This body is the chamber and frame of a rotary vane vacuum pump, 3,000 a year. From the bore's axis under the inlet, in mm: x towards the oil case, y rearward, z up.

- Steel rotor: 79.92 diameter, axis at x 7.07, z 7.07; 0.04 gap; chamber 108 long
- Front plate: y −68; M6 and 5 mm dowels on radius 60.5
- Rear plate: 99.98 × 22, y 40 to 62; screwed from behind, radius 39, with a 5 mm dowel on the same radius
- Motor: y 86, spigot 110 on the rotor's axis; M5 ties, radius 70
- Inlet: x −3, z 84; M6, 58 square
- Valve guide: 50.06 × 3, pressed into the inlet's face
- Oil case: x 102; M8 at y ±36.5, z 70 and −51; oil feed y 39, z 17; return jet y −12, z −30
- Reed: x 69, covers ports at z 18, y −16, 0, 16; M4 at y ±12, z −8
- Cowl: 168 inside, on the rotor's axis, screws y −58
- Lifting eye: M8 at (15, 55, 78), 700 N
- Foot: M6 at (−51.5, 0, −65)

Cooling air flows along y.

The 0.04 mm gap governs this part. The bore's radius is 39.96 + 10 + 0.04 = 50 mm. Bore, front face and the rear plate's shoulder are ground in one holding, because any error between them comes out of that gap or the rotor's end play. Grey iron grows nearly as the steel rotor does, so both clearances last when the pump is hot.

Sand casting suits iron with cored passages at 3,000 a year. The mould parts at the height of the bore's axis. The fins therefore stand up and down with 1.5° draft, and run lengthwise with the air.

A channel 7 mm deep runs 66° round the bore's wall from the inlet, so a cell stays open until it is largest. At the exhaust ports the rotor clears the bore by only about 1.1 mm. A second channel, 4 mm deep and 48 mm wide, leads the gas past it to all three ports.

An 8 mm web behind the rear plate sets its position and takes its screws.

CAD program (CadQuery, mm):

```python
"""Pump body."""

import math
import cadquery as cq

X, Y, Z = cq.Vector(1, 0, 0), cq.Vector(0, 1, 0), cq.Vector(0, 0, 1)


class Holes:
    """Like holes: their mouths, way in, size and depth. With a pitch they are tapped."""

    def __init__(self, at, along, d, depth, pitch=0, through=False, lead=0, point=0):
        self.at = at
        self.along = along
        self.d = d
        self.depth = depth
        self.pitch = pitch
        self.through = through
        self.lead = lead  # how far before its mouth a slanted hole begins
        self.point = point  # the drill's point, in a plain blind hole


def polar(r, angle):
    return r * math.cos(math.radians(angle)), r * math.sin(math.radians(angle))


def slope(angle):
    return math.tan(math.radians(angle))


def square(pitch, u=0, v=0):
    return [(u + i * pitch / 2, v + j * pitch / 2) for i, j in ((-1, -1), (1, -1), (1, 1), (-1, 1))]


BORE = 100
CHAMBER = 108
ECCENTRIC = 10
SEAL_ANGLE = 45
SX, SZ = polar(ECCENTRIC, SEAL_ANGLE)
LEAD_IN = 0.8
PLATE_CIRCLE = 60.5
PLUG_T = 22
PLUG_CIRCLE = 39
DOWEL_D, DOWEL_L, DOWEL_SLIP, PLATE_DOWELS, PLUG_DOWEL = 5, 16, 5.02, (0, 180), 135  # they keep the rotor's gap when a plate is refitted
PLATE_ANGLES, PLUG_ANGLES = (45, 135, 225, 315), (0, 90, 180, 270)
SAND_DRAFT = 1.5
STOCK = 2.5
FRONT, REAR, WEB, WEB_HOLE, SPIGOT = -68, 86, 70, 63, 110
PLUG_SEAT = FRONT + CHAMBER + PLUG_T
BARREL_X, BARREL_R, FIN_T, FIN_ROOT, FIN_LOW = 2, 69, 4.5, 37, 73
FINS = [(-68, 53), (-53.5, 68), (-35, 76), (-14.5, 76), (6, 76), (26.5, 76), (47, 76), (65.5, 68)]  # x, tip
FIN_ENDS = [(-55, 0.75), (-38, 1), (60, 1), (84, 0.75)]  # y, and the outline's size there: the fins run out straight
INLET_X = -3
INLET_PAD = 84
INLET_PITCH = 58
PORT_D = 40
PORT_DEEP = 44
INLET_GROOVE = (27, 30.4, 1.9)
INLET_CHANNEL = (57, 30, 90, 66)  # radius, width, start, arc: it keeps a cell open to the inlet until it is largest
OUTLET_CHANNEL = (54, 48, -12, 42)  # leads past the rotor to the exhaust ports
EYE, EYE_SEAT, BODY_FOOT, FOOT_SEAT = (15, 55, 78), 26, (-51.5, 0, -65), 22
FLANGE_BACK, FLANGE, FLANGE_HALF, FLANGE_LOW, FLANGE_HIGH, NUT_LAND = 88, 102, 49, -61, 79, 9.5
STUDS = [(y, z) for z in (70, -51) for y in (-36.5, 36.5)]
SEAT, CHEST_W, CHEST_H, CHEST_Z, CHEST_R = 69, 56, 50, 8, 8.5  # valve chest
SILL, WINDOW_H, RISER = 28, 12, 11  # the sill of the case's window dams a pool of oil over the reed
RISER_Z = SILL + WINDOW_H - CHEST_H / 2
PORT_YS, PORT_Z, REED_YS, REED_Z = (-16, 0, 16), 18, (-12, 12), -8
FEED = (39, 17)
FEED_ANGLE = -20
FEED_DEEP = 8
FEED_X, FEED_Z = polar(BORE / 2, -FEED_ANGLE)
FEED_MOUTH = cq.Vector(FEED_X, FRONT + CHAMBER + FEED_DEEP, FEED_Z)
RETURN = (-12, -30)  # the closed cell sucks the filter's oil back through a jet
COWL_ANGLES, COWL_SCREW_Y, LUG_END = (60, 195, 300), -58, -49
TIES = [polar(70, a) for a in PLATE_ANGLES]
COWL_T = 1
PUMP_COWL = (85, 78, 42)
COWL_SEAT = PUMP_COWL[0] - COWL_T - 0.1
BODY_HOLES = dict(
    plate=Holes([(x, FRONT, z) for x, z in (polar(PLATE_CIRCLE, a) for a in PLATE_ANGLES)], Y, 6, 15, 1),
    web=Holes([(x, WEB, z) for x, z in (polar(PLUG_CIRCLE, a) for a in PLUG_ANGLES)], -Y, 6.6, WEB - PLUG_SEAT, 0, True),
    ties=Holes([(SX + x, REAR, SZ + z) for x, z in TIES], -Y, 5, 13.5, 0.8),
    dowels=Holes([(x, FRONT, z) for x, z in (polar(PLATE_CIRCLE, a) for a in PLATE_DOWELS)], Y, DOWEL_D, DOWEL_L / 2 + 2, point=0.9),
    web_dowel=Holes([(x, WEB, z) for x, z in [polar(PLUG_CIRCLE, PLUG_DOWEL)]], -Y, DOWEL_SLIP, WEB - PLUG_SEAT, 0, True),
    inlet=Holes([(x, y, INLET_PAD) for x, y in square(INLET_PITCH, INLET_X)], -Z, 6, 14, 1),
    eye=Holes([EYE], -Z, 8, 15, 1.25),
    foot=Holes([BODY_FOOT], Z, 6, 12, 1),
    studs=Holes([(FLANGE, y, z) for y, z in STUDS], -X, 9, FLANGE - FLANGE_BACK, 0, True),
    ports=Holes([(SEAT, y, PORT_Z) for y in PORT_YS], -X, 12, 28, 0, True),
    reed=Holes([(SEAT, y, REED_Z) for y in REED_YS], -X, 4, 8, 0.7),
    feed=Holes([(FLANGE, *FEED)], (FEED_MOUTH - cq.Vector(FLANGE, *FEED)).normalized(), 6, 60, 0, True, 1),
    oil=Holes([(FLANGE, *RETURN)], -X, 6.8, 67, 0, True),
    jet=Holes([(FLANGE - 5, *RETURN)], -X, 8, 11, 1.25),
    cowl=[Holes([(SX + x * (PUMP_COWL[0] - COWL_T), COWL_SCREW_Y, SZ + z * (PUMP_COWL[0] - COWL_T))],
                cq.Vector(-x, 0, -z), 4, 9, 0.7)
          for x, z in (polar(1, a) for a in COWL_ANGLES)])
GUIDE_R = 25
GUIDE_T = 3
JET_HEAD_D = 11


def on(point, way):
    """The place whose z axis points along way."""
    return cq.Plane(point, normal=way)


def block(x0, x1, y0, y1, z0, z1):
    middle = ((x0 + x1) / 2, (y0 + y1) / 2, (z0 + z1) / 2)
    return cq.Workplane("XY", origin=middle).box(abs(x1 - x0), abs(y1 - y0), abs(z1 - z0))


def rod(at, along, d, length):
    return cq.Workplane(on(at, along)).circle(d / 2).extrude(length)


def rounded(width, height, corner):
    return cq.Sketch().rect(width, height).vertices().fillet(corner)


def turned(profile):
    return cq.Workplane("XZ").polyline(profile).close().revolve(360, (0, 0, 0), (0, 1, 0))


def seal_groove(at, along, inner, outer, depth):
    return cq.Workplane(on(at, along)).circle(outer).circle(inner).extrude(depth)


def lead_in(at, along, d):
    """A 30 degree chamfer in a bore's mouth."""
    return cq.Solid.makeCone(d / 2 + LEAD_IN * slope(30), d / 2, LEAD_IN, cq.Vector(at), along)


def drill(body, *groups):
    """The drill goes three pitches past a blind thread."""
    for h in groups:
        r, core, end = h.d / 2, (h.d - h.pitch) / 2, h.depth + 3 * h.pitch
        tip = [(core, h.depth), (core, end), (0, end + core * slope(20))] if h.pitch and not h.through else [(0, h.depth + h.point)]
        tool = turned([(0, -h.lead), (r, -h.lead), (r, h.depth), *tip]).val()
        for p in h.at:
            body = body.cut(cq.Workplane(obj=tool.moved(cq.Location(on(p, h.along)))))
    return body


def lug(x0, x1, y0, y1, below, above, corner=6):
    """A rounded block that narrows both ways from a parting plane."""
    part = None
    for height in (h for h in (below, above) if h):
        half = (
            cq.Workplane("XY", origin=((x0 + x1) / 2, (y0 + y1) / 2, 0))
            .placeSketch(rounded(x1 - x0, y1 - y0, corner))
            .extrude(height, taper=SAND_DRAFT)
            .faces(">Z" if height > 0 else "<Z").edges().fillet(2)
        )
        part = half if part is None else part.union(half)
    return part


def body_casting():
    """The outside of the body as cast, but with its ends left overlong."""
    outlines = []
    for y, size in FIN_ENDS:
        tips = [(x * size, (tip + 2) * size) for x, tip in [(-75, 45), *FINS[:3], *FINS[-2:], (80, 55)]]
        outline = [*tips, *[(x, -z) for x, z in reversed(tips)]]
        outlines.append(cq.Wire.makePolygon([cq.Vector(x, y, z) for x, z in outline], close=True))
    fin_ends = cq.Solid.makeLoft(outlines, True)

    section = cq.Workplane("XZ", origin=(BARREL_X, REAR, 0)).circle(BARREL_R).extrude(2 * REAR)
    section = section.union(block(FINS[0][0], 0, -REAR, REAR, -FIN_ROOT, FIN_ROOT))
    for x, tip in FINS:
        half, root, low = FIN_T / 2, FIN_T / 2 + tip * slope(SAND_DRAFT), -min(tip, FIN_LOW)
        fin = [(x - half, tip), (x - root, 0), (x - half, low), (x + half, low), (x + root, 0), (x + half, tip)]
        section = section.union(cq.Workplane("XZ", origin=(0, REAR, 0)).polyline(fin).close().extrude(2 * REAR))
    section = section.edges("|Y").filter(lambda e: abs(e.Center().z) > 1).fillet(1.8)

    arch = (
        cq.Workplane("YZ", origin=(FINS[-1][0], 0, 0))
        .polyline([(-14, 30), (14, 30), (12, 60), (-12, 60)]).close()
        .extrude(25)
        .edges("|X").edges(">Z").fillet(11)
    )
    part = (
        section.intersect(cq.Workplane(obj=fin_ends))
        .union(rod((BARREL_X, FRONT - 6, 0), Y, 2 * BARREL_R, REAR - FRONT + 12))
        .union(lug(SX - 58, SX + 58, REAR - 19, REAR + 12, SZ - 57, SZ + 57))  # motor flange
        .union(lug(INLET_X - 38.5, INLET_X + 38.5, -38.5, 38.5, 0, INLET_PAD + STOCK, 9))
        .union(lug(EYE[0] - 13.5, EYE[0] + 13.5, EYE[1] - 13.5, EYE[1] + 13.5, 0, EYE[2] + STOCK, 13))
        .union(lug(BODY_FOOT[0] - 18, BODY_FOOT[0] + 18, -13, 13, BODY_FOOT[2] - STOCK, 0, 5))
        .union(lug(FLANGE_BACK - 3.5, FLANGE + 4.5, -FLANGE_HALF - 1.5, FLANGE_HALF + 1.5, FLANGE_LOW, FLANGE_HIGH, 5))
        .union(lug(45, 95, -35, 35, -39, 42))  # neck round the valve chest
        .union(lug(55, 83, 20, 74, -FIN_ROOT, FIN_ROOT, 12))
        .union(lug(76, 84, 5, 66, 0, FINS[0][1], 3.8))
        .union(lug(77, 92, 5, FLANGE_HALF + 0.5, -FIN_ROOT, 50, 5))
        .union(arch)
    )
    for x0, x1, below, above in ((37, 59, 0, 87), (-80, -55, -25, 0), (37, 59, -75, 0)):  # cowl lugs
        part = part.union(lug(x0, x1, FRONT - 12, LUG_END, below, above))
    return part


def channel(radius, width, start, arc):
    """A cored hollow in the bore's wall."""
    return (
        cq.Workplane("XY", origin=(radius - 10, 0, 0))
        .placeSketch(rounded(20, width, 5))
        .revolve(arc, (10 - radius, 0, 0), (10 - radius, -1, 0))
        .rotate((0, 0, 0), (0, -1, 0), start)
    )


body = body_casting().intersect(block(-100, FLANGE, FRONT, REAR, -100, 100))

# the lugs' tips take the cowl
cowl_seat = (
    cq.Workplane("XZ", origin=(SX, FRONT, SZ))
    .circle(PUMP_COWL[0] + 15).circle(COWL_SEAT)
    .extrude(FRONT - LUG_END)
    .cut(block(FLANGE - 25, FLANGE + 25, FRONT, LUG_END, -100, 100))
)
body = (
    body.cut(cowl_seat)
    .cut(block(INLET_X - 40, INLET_X + 40, -40, 40, INLET_PAD, 100))
    .cut(rod(EYE, Z, EYE_SEAT, 10))
    .cut(rod(BODY_FOOT, -Z, FOOT_SEAT, 10))
)
for (_, z), way in ((STUDS[0], 1), (STUDS[-1], -1)):  # lands for the nuts
    body = body.cut(block(FLANGE_BACK - 5, FLANGE_BACK, -55, 55, z - way * NUT_LAND, way * 100))

body = (
    body.cut(rod((0, FRONT, 0), Y, BORE, PLUG_SEAT - FRONT))
    .cut(cq.Workplane(obj=cq.Solid.makeCone(BORE / 2 + 0.3, BORE / 2, 0.8, cq.Vector(0, FRONT, 0), Y)))
    .cut(rod((0, FRONT, 0), Y, WEB_HOLE, REAR - FRONT))
    .cut(rod((SX, WEB, SZ), Y, SPIGOT, REAR - WEB))
    .cut(cq.Workplane(obj=lead_in((SX, REAR, SZ), -Y, SPIGOT)))
    .cut(channel(*INLET_CHANNEL))
    .cut(channel(*OUTLET_CHANNEL))
    .cut(rod((INLET_X, 0, INLET_PAD), -Z, PORT_D, PORT_DEEP))
    .cut(rod((INLET_X, 0, INLET_PAD), -Z, 2 * GUIDE_R, GUIDE_T))
    .cut(seal_groove((INLET_X, 0, INLET_PAD), -Z, *INLET_GROOVE))
)
for floor, z in ((SEAT, CHEST_Z), (FLANGE - RISER, RISER_Z)):
    body = body.cut(
        cq.Workplane("YZ", origin=(floor, 0, z))
        .placeSketch(rounded(CHEST_W, CHEST_H, CHEST_R))
        .extrude(FLANGE - floor)
    )
body = body.cut(rod(BODY_HOLES["jet"].at[0], X, JET_HEAD_D + 1, 10))
body = drill(body, *[h for name, h in BODY_HOLES.items() if name != "cowl"], *BODY_HOLES["cowl"])

result = body
```
